A robot stands on one steel column dressed as a leg. The front of its thigh is a removable white cover with loudspeakers behind it. Build 100 a year.

Datum: the column's axis at the height of the knee line; x forward, y left, z up.
- The rear cover meets it at x = 0, the lower leg at z = 0, a waist ring at z = 358.
- The lower leg's two ears rise outside y = ±80, up to z = 30.
- Two loudspeakers, 54 mm square, face forward at y = ±82, z = 154; their fronts are at x = 67.
- Two M4 screws with 7 mm heads reach the column at y = ±15, z = 177. The heads seat in a plastic block that is bonded inside the cover and rests on the column.
- Four 2.9 mm tapping screws enter the ring's bosses at z = 349, at 29° and 63° to each side of straight ahead.
- Guests may lean on it with 50 N.
- Keep it within 360 mm overall width.

This is a large, smooth shell at low volume, so I vacuum-form it in ABS, trim it on a router and paint it. The 3 mm wall needs 5 mm sheet, because about 0.10 m² of sheet stretches over 0.16 m² of tool. An injection mould of this size would not pay at 100 a year.

The joint with the rear cover is also the widest line of the thigh, 324 mm across. From there the sides narrow forward by 3°, so the shell lifts off its tool. The width leaves room beside the loudspeakers, which reach y = ±109.

The router does the rest. Seventy-four holes of 2.6 mm, 37 before each loudspeaker at 6 mm pitch, let the sound out. Notches round the knee clear the ears by 2 mm above and 2.5 mm inside. Two 8 mm holes pass the heads of the column screws, and four 3.4 mm holes take the ring's screws.

Gaps of 1 mm at the knee, 0.5 mm at the ring and 0.4 mm at the side seams allow for trimming and paint.

The model, in CadQuery:

```python
"""Thigh front. Z counts from the floor here: the brief's datum, at the knee line, lies at z = 514."""

from math import cos, hypot, pi, radians, sin, tan
import cadquery as cq

FORMED_WALL = 3
SEAM = 0.4
THIGH = [(495, -58, 38, 72, 20, 20), (530, -68, 48, 86, 20, 20), (560, -76, 62, 99, 22, 22), (620, -92, 90, 132, 26, 26), (700, -103, 103, 158, 26, 26),
         (765, -101, 100, 162, 26, 26), (825, -88, 86, 145, 22, 26), (872, -73, 62, 107, 10, 16), (892, -64, 48, 88, 10, 12)]
BELLY = [(735, -50, 76, 50, 2, 2.2), (760, -60, 101, 90, 2, 2.3), (800, -65, 110, 116, 2, 2.4), (840, -60, 104, 118, 2, 2.4), (872, -55, 89, 103, 2, 2.4), (892, -50, 76, 85, 2, 2.4)]
LEG_CROWN = 0.55  # thigh and shin have four crowned faces that meet in soft creases
FORM_DRAFT = 3
KNEE_Z = 514
KNEE_HALF = 80
EAR_TOP = 544
HIP_Z = 872
HIP_SCREW_Z, HIP_SCREWS = 863, (29, 63)  # angles from the middle
THIGH_SCREW_Y, THIGH_SCREWS = 15, {1: (691, 70), -1: (570, 40)}  # z and length, in front and behind
SPEAKER_Y, SPEAKER_Z = 82, 668


def even(rows, count):
    """Rows at even steps, on curves through the given ones that never overshoot."""
    rows = [(*r, 0, 0, 0, 0)[:10] for r in rows]
    steps = [hypot(b[0] - a[0], max(abs(v - u) for u, v in zip(a[1:4], b[1:4]))) for a, b in zip(rows, rows[1:])]
    rates = [[(v - u) / h for u, v in zip(a, b)] for a, b, h in zip(rows, rows[1:], steps)]
    slopes = [rates[0], *([2 * p * q / (p + q) if p * q > 0 else 0 for p, q in zip(a, b)] for a, b in zip(rates, rates[1:])), rates[-1]]
    for i in range(count):
        s, k = i * sum(steps) / (count - 1), 0
        while k < len(steps) - 1 and s > steps[k]:
            s, k = s - steps[k], k + 1
        t, h = s / steps[k], steps[k]
        yield [(1 + 2 * t) * (1 - t) ** 2 * a + t * (1 - t) ** 2 * h * p + t * t * (3 - 2 * t) * b + t * t * (t - 1) * h * q
               for a, b, p, q in zip(rows[k], rows[k + 1], slopes[k], slopes[k + 1])]


def section(row, crown, around):
    """The points of one row's outline, starting at the back."""
    z, back, front, half, n_back, n_front, widest, middle, rise_back, rise_front = row
    for k in range(around):
        c, s = -cos(2 * pi * k / around), -sin(2 * pi * k / around)
        n, depth, rise = (n_front, front - widest, rise_front) if c > 0 else (n_back, widest - back, rise_back)
        r = (((c * c + crown * s * s) ** (n / 2) + (crown * c * c + s * s) ** (n / 2)) / (1 + crown ** (n / 2))) ** (-1 / n)
        yield cq.Vector(widest + depth * r * c, middle + half * r * s, z + rise * (r * c) ** 2)


def body(rows, wall=0.0, crown=0.0, count=14, around=24, past=(True, True), draft=0):
    """A smooth solid through rows. With wall: the room inside it, which runs past the ends that are open. draft narrows it toward +X."""
    rings = [[cq.Vector(p.x, p.y * (1 - tan(radians(draft)) * p.x / row[3]), p.z) for p in section(row, crown, around)] for row in even(rows, count)]
    if wall:
        normal = lambda i, k: (rings[i][(k + 1) % around] - rings[i][k - 1]).cross(rings[min(i + 1, count - 1)][k] - rings[max(i - 1, 0)][k]).normalized()
        rings = [[p - normal(i, k) * wall for k, p in enumerate(ring)] for i, ring in enumerate(rings)]
        for end, near, way, opened in ((0, 1, -1, past[0]), (-1, -2, 1, past[1])):
            z = rows[end][0] + way if opened else sum(p.z for p in rings[end]) / around
            rings[end] = [p + (p - q) * ((z - p.z) / (p.z - q.z)) if opened else cq.Vector(p.x, p.y, z) for p, q in zip(rings[end], rings[near])]
    splines = [cq.Edge.makeSpline(ring, periodic=True, parameters=list(range(around + 1))) for ring in rings]
    return cq.Solid.makeLoft([cq.Wire.assembleEdges([spline]) for spline in splines])


def spot(solid, start, way):
    """Where a line from inside leaves a body, and the outward normal there."""
    inside = cq.Edge.makeLine(start, start + way * 400).intersect(solid)
    end = max(inside.Vertices(), key=lambda v: v.Center().dot(way))
    face = min(solid.Faces(), key=lambda f: f.distance(end))
    return end.Center(), face.normalAt(end.Center())


def thigh_form(wall=0.0):
    thigh = body(THIGH, wall, crown=LEG_CROWN, count=18, around=48, draft=FORM_DRAFT)
    belly = body(BELLY, wall, count=12, past=(False, True), draft=FORM_DRAFT)
    return cq.Workplane(obj=thigh).union(cq.Workplane(obj=belly))


def hip_screws(form):
    angles = [radians(s * a) for a in HIP_SCREWS for s in (-1, 1)]
    return [spot(form.val(), cq.Vector(0, 0, HIP_SCREW_Z), cq.Vector(cos(a), sin(a), 0)) for a in angles]


def speaker_holes():
    return [(s * SPEAKER_Y + 6 * i, SPEAKER_Z + 6 * k) for s in (-1, 1) for i in range(-3, 4) for k in range(-3, 4) if hypot(i, k) < 3.3]


def knee_notch(s):
    inner, outer, bottom, top = KNEE_HALF - 2.5, 112, 495, EAR_TOP + 2
    return (
        cq.Workplane("YZ", origin=(-100, s * (inner + outer) / 2, (bottom + top) / 2))
        .rect(outer - inner, top - bottom)
        .extrude(200)
        .edges("|X")
        .fillet(6.5)
    )


form = thigh_form()
front_half = cq.Workplane("XY", origin=(SEAM / 2, -200, KNEE_Z + 1)).box(
    200 - SEAM / 2, 400, HIP_Z - 0.5 - (KNEE_Z + 1), centered=False
)

result = form.intersect(front_half).cut(thigh_form(FORMED_WALL))

for s in (-1, 1):
    result = result.cut(knee_notch(s))

for at, out in hip_screws(form):
    result = result.cut(cq.Workplane(cq.Plane(origin=at + out * 2, normal=out * -1)).circle(3.4 / 2).extrude(8))

screw_z = THIGH_SCREWS[1][0]
result = result.cut(
    cq.Workplane("YZ", origin=(60, 0, 0))
    .pushPoints([(-THIGH_SCREW_Y, screw_z), (THIGH_SCREW_Y, screw_z)])
    .circle(8 / 2)
    .extrude(60)
)
result = result.cut(
    cq.Workplane("YZ", origin=(60, 0, 0))
    .pushPoints(speaker_holes())
    .circle(2.6 / 2)
    .extrude(60)
)
```
